- Houses five drive gears on a crawler's flank and carries the outer pivots of two wheel arms. 40 a year; grease inside, dust and drips outside.
- Datum: x, y from the centre gear; z outward from the crawler's middle.
- Side plate, z 53: 3 mm dowels (±18, -18); M3 points (0, ±11.5), (±22.5, 17.6).
- Cover, z 70.5: M3 points (±22.5, 17.6), (±54, ±12.6).
- Gears, module 0.8, z 64.6 to 70.4: 34 teeth at x 0, ±40.9; 17 at ±20.45. Those at 0 and -20.45 turn on 4 mm pins; a keyed 6 mm motor shaft enters at 20.45.
- Arm bushes, x ±40.9: 16 mm outside, flange seat z 62.2. Arm tails, 30 mm high, start at x ±25.9 and swing ±5°.
- Seals against the face at z 62.2: a V-ring, 10 mm outside, on the motor shaft; a 22 x 1.5 mm O-ring round each arm bush's flange.
- Four 8.12 mm plungers along x, y ±10.5, z 57.9; springs seat at x ±3.8, 170 N each. Their 2 mm stop pins: (±20.5, ±13.9).
- Room: x ±70, y -24 to 26.

The gears want one side and the arms the other, so I mill one 6061 plate from both faces and leave a 2.3 mm web between z 62.2 and 64.5. The outer trough is 6 mm deep for gears 5.8 mm long. The inner rooms are open at the ends, so the arms can swing and a drill can reach the plunger bores along x.

Those bores are 8.2 mm and stop at x ±3.8. The springs of the two arms push against the same 7.6 mm wide middle, round a screw hole, and equal forces cancel there.

Both bush seats are bored through the web, and the holes for the gears' pins are reamed 0.02 mm under size for a press fit. The screws at (0, ±11.5) must not touch the centre gear. Their seats lie at z 59.7, so a 3 mm head ends at 62.7, below the trough's floor.

The motor shaft passes an 8.4 mm hole, large enough for its key. The case is 118 mm long and 43 mm high.

The model, in FreeCAD:

```python
"""Gear case."""

import math

import FreeCAD as App
import Part
from FreeCAD import Vector

MODULE = 0.8
MESH_PLAY = 0.05
PINION_TEETH, SIDE_TEETH = 17, 34  # 2:1 in the gear case
MOTOR_X = MODULE * (PINION_TEETH + SIDE_TEETH) / 2 + MESH_PLAY
PIVOT_X = 2 * MOTOR_X
PIN_D = 4
DOWEL_D = 3
PIN_GRIP = 0.02
PIN_SLIP = 0.02
PLATE_RIM = 53
CASE_WALL = 62.2
CASE_FLOOR = 64.5
CASE_OUT = 70.5
ARM_TAIL = 15
PIVOT_BUSH = (14, 16, 3)
SPRING_X, SPRING_Y, SPRING_Z, PLUNGER_BORE, PLUNGER_MOUTH = 3.8, 10.5, 57.9, 8.2, 24.3
PLUNGER_LONG = 8
PLUNGER_LAND = 1.6
PLUNGER_NECK = 4.6
SMALL_PIN_D = 2
PLUNGER_X = PIVOT_X - ARM_TAIL - PLUNGER_LONG
CASE_TOP = [(14, 17.5, 3.2), (18.5, 22, 3)]
CASE_END = [(51.5, 22, 4), (59, 14.5, 4), (59, -15, 4), (55, -19, 4)]
CASE_KEEL = [(35.5, -19, 3.2), (33.5, -21, 3)]
CASE_HORN = 42
LONG_SCREWS = [(s * 22.5, 17.6) for s in (1, -1)]
END_SCREWS = [(s * 54, t * 12.6) for s in (1, -1) for t in (1, -1)]
CASE_SCREWS, CASE_SCREW_SEAT = [(0, 11.5), (0, -11.5)], 59.7
CASE_DOWELS = [(18, -18), (-18, -18)]
IDLER_PINS = [(0, 0), (-MOTOR_X, 0)]
UP = (0, 0, 1)
DOWN = (0, 0, -1)
CLEARANCE = {1.6: 1.8, 2: 2.2, 2.5: 2.7, 3: 3.4, 4: 4.5}
CAP_HEAD = {1.6: 3, 2: 3.8, 2.5: 4.5, 3: 5.5}


def turned(profile, at, way):
    """The solid of a half section: (radius, z) corners, set at a point with its z along way."""
    points = [Vector(r, 0, z) for r, z in profile]
    face = Part.Face(Part.makePolygon(points + points[:1]))
    solid = face.revolve(Vector(0, 0, 0), Vector(0, 0, 1), 360)
    solid.Placement = App.Placement(Vector(*at), App.Rotation(Vector(0, 0, 1), Vector(*way)))
    return solid


def drilled(at, way, d, depth):
    return Part.makeCylinder(d / 2, depth, Vector(*at), Vector(*way))


def reamed(at, way, d, depth):
    """A blind reamed hole with a chamfered mouth; the drill goes 0.6 deeper."""
    r, mouth, lift = d / 2, d + 0.5, 0.3
    return turned([(0, -lift), (mouth / 2 + lift, -lift), (r, mouth / 2 - r), (r, depth),
                   (r - 0.1, depth), (r - 0.1, depth + 0.6), (0, depth + 0.6)], at, way)


def bored(at, way, d, depth):
    r, mouth = d / 2, d + 0.6
    return turned([(0, 0), (mouth / 2, 0), (r, mouth / 2 - r), (r, depth), (0, depth)], at, way)


def counterbored(at, way, screw, seat, depth):
    """A clearance hole with a seat for ISO 4762."""
    head = round(CAP_HEAD[screw] + (0.2 if screw < 2 else 0.5), 1) / 2
    r = CLEARANCE[screw] / 2
    return turned([(0, 0), (head, 0), (head, seat), (r, seat), (r, depth), (0, depth)], at, way)


def outline(corners):
    """A face through corners (x, y), or (x, y, radius) where it is rounded."""
    bends = []
    for i, c in enumerate(corners):
        p = Vector(c[0], c[1], 0)
        if len(c) == 2:
            bends.append([p])
            continue
        before, after = corners[i - 1], corners[(i + 1) % len(corners)]
        a = (Vector(before[0], before[1], 0) - p).normalize()
        b = (Vector(after[0], after[1], 0) - p).normalize()
        radius, half = c[2], a.getAngle(b) / 2
        reach = radius / math.tan(half)
        middle = p + (a + b).normalize() * (radius / math.sin(half) - radius)
        bends.append([p + a * reach, middle, p + b * reach])
    edges = []
    for bend, following in zip(bends, bends[1:] + bends[:1]):
        if len(bend) == 3:
            edges.append(Part.Arc(*bend).toShape())
        edges.append(Part.LineSegment(bend[-1], following[0]).toShape())
    return Part.Face(Part.Wire(edges))


def both_x(half):
    return half + [(-c[0], *c[1:]) for c in reversed(half)]


def both_y(half):
    return half + [(c[0], -c[1], *c[2:]) for c in reversed(half)]


def rect(x0, x1, y0, y1, radius):
    return outline([(x, y, radius) for x, y in ((x0, y0), (x1, y0), (x1, y1), (x0, y1))])


def centred(half_x, half_y, radius):
    return rect(-half_x, half_x, -half_y, half_y, radius)


def slot(a, b, width):
    a, b = Vector(a[0], a[1], 0), Vector(b[0], b[1], 0)
    along = (b - a).normalize() * (width / 2)
    across = Vector(-along.y, along.x, 0)
    return Part.Face(Part.Wire([
        Part.LineSegment(a + across, b + across).toShape(),
        Part.Arc(b + across, b + along, b - across).toShape(),
        Part.LineSegment(b - across, a - across).toShape(),
        Part.Arc(a - across, a - along, a + across).toShape(),
    ]))


def pad(face, start, end):
    """Extrudes a face between two levels."""
    return face.translated(Vector(0, 0, start)).extrude(Vector(0, 0, end - start))


def each(maker, places, *sizes):
    return [maker(at, *sizes) for at in places]


def at_z(places, z):
    return [(x, y, z) for x, y in places]


def gear_room(teeth, x):
    return drilled((x, 0, CASE_FLOOR), UP, MODULE * (teeth + 2) + 1, CASE_OUT - CASE_FLOOR)


PIVOTS = [(PIVOT_X, 0), (-PIVOT_X, 0)]
CASE_POCKET = (13, 5.3)
GEAR_ROOM_Y = (-16.5, 14)


def case_outline():
    return outline(both_x(CASE_TOP + CASE_END + CASE_KEEL))


def arm_rooms(start, end, inner):
    """The rooms in which the arms' tails swing, from their inner corners outward."""
    room = both_y(inner + [(CASE_HORN, ARM_ROOM_Y), (CASE_HORN, 30), (70, 30)])
    return [pad(outline([(s * c[0], *c[1:]) for c in room]), start, end) for s in (1, -1)]


ARM_ROOM_Y, BUSH_SEAT_DEEP = 17, CASE_FLOOR - CASE_WALL
SHAFT_ROOM = 11.2
SHAFT_HOLE = 8.4
PLUNGER_PIN = (PLUNGER_X + PLUNGER_LAND + SMALL_PIN_D / 2, SPRING_Y + (PLUNGER_NECK + SMALL_PIN_D) / 2 + 0.1)

GEAR_CASE_HOLES = each(bored, at_z(PIVOTS, CASE_WALL), UP, PIVOT_BUSH[1], BUSH_SEAT_DEEP)
GEAR_CASE_HOLES.append(drilled((MOTOR_X, 0, CASE_FLOOR), DOWN, SHAFT_HOLE, CASE_FLOOR - CASE_WALL))
for s in (1, -1):
    for t in (1, -1):
        GEAR_CASE_HOLES += [
            drilled((s * PLUNGER_MOUTH, t * SPRING_Y, SPRING_Z), (-s, 0, 0), PLUNGER_BORE, PLUNGER_MOUTH - SPRING_X),
            reamed((s * PLUNGER_PIN[0], t * PLUNGER_PIN[1], PLATE_RIM), UP, SMALL_PIN_D + PIN_SLIP, 9),
        ]
GEAR_CASE_HOLES += each(reamed, at_z(IDLER_PINS, CASE_FLOOR), DOWN, PIN_D - PIN_GRIP, CASE_FLOOR - CASE_WALL)
GEAR_CASE_HOLES += each(counterbored, at_z(CASE_SCREWS, CASE_FLOOR), DOWN, 3, CASE_FLOOR - CASE_SCREW_SEAT, CASE_FLOOR - PLATE_RIM)
GEAR_CASE_HOLES += each(drilled, at_z(LONG_SCREWS, CASE_OUT), DOWN, CLEARANCE[3], CASE_OUT - PLATE_RIM)
GEAR_CASE_HOLES += each(drilled, at_z(END_SCREWS, CASE_OUT), DOWN, 3, CASE_OUT - CASE_WALL)  # tapped M3
GEAR_CASE_HOLES += each(reamed, at_z(CASE_DOWELS, PLATE_RIM), UP, DOWEL_D + PIN_SLIP, 4.5)

case = pad(case_outline(), PLATE_RIM, CASE_OUT)
rooms = arm_rooms(PLATE_RIM, CASE_WALL, [(PLUNGER_MOUTH, ARM_ROOM_Y, 2.1)])
for s, roof in ((1, CASE_WALL), (-1, CASE_WALL - 1.5)):  # room for the motor's shaft, and its like under the transfer pinion's pin
    rooms.append(pad(slot((s * MOTOR_X, 0), (s * PIVOT_X, 0), SHAFT_ROOM), PLATE_RIM, roof))
rooms += [gear_room(SIDE_TEETH, k * PIVOT_X) for k in (-1, 0, 1)]
rooms.append(pad(rect(-PIVOT_X, PIVOT_X, *GEAR_ROOM_Y, 5.2), CASE_FLOOR, CASE_OUT))
rooms.append(pad(centred(*CASE_POCKET, 2.2), PLATE_RIM, CASE_WALL - 2.2))  # pocket
for room in rooms:
    case = case.cut(room)
case = case.removeSplitter()
for hole in GEAR_CASE_HOLES:
    case = case.cut(hole)

result = case.removeSplitter()
Part.show(result)
```
